Engine speed shifts a scooter's belt pulley by throwing six small rollers outward, and this part is the weight inside each one. It sits centred in a nylon roller 18 mm across and 14 mm long, which is moulded round it and needs at least 1.4 mm of nylon outside and 0.9 mm over each end. The weight must be 9.1 g, must not rust or loosen at 130 °C and 8,500 rpm, and should be easy to offer in other masses for tuning without touching the roller's mould cavity; 300,000 are needed a year.

The nylon leaves room for a cylinder of about 15.2 × 12.2 mm. I use 15 × 12 mm. Solid brass of that size would weigh 18 g, twice too much, so the core is a tube with a 10.5 mm bore: about 1,070 mm³ × 8.5 mg/mm³ = 9.1 g.

Brass C360 does not rust and cuts quickly, which matters at 300,000 a year. Each core is turned, drilled and parted off from tube, so little metal goes to chips.

The bore alone sets the mass. Other tuning weights keep the same outside and fit the same cavity, with only a different pin through the middle. The outer edges have 0.5 mm chamfers, so that no sharp corner cuts into the nylon round them.

The model, in CadQuery:

```python
"""Roller core."""

import cadquery as cq

EDGE = 0.5
ROLLER_L = 14
CORE_D = 15
CORE_BORE = 10.5
LIP_T = 1
CORE_L = ROLLER_L - 2 * LIP_T

core = (
    cq.Workplane("XY")
    .cylinder(CORE_L, CORE_D / 2)
    .edges("%CIRCLE")
    .chamfer(EDGE)
    .faces(">Z")
    .workplane()
    .hole(CORE_BORE)
)

result = core
```
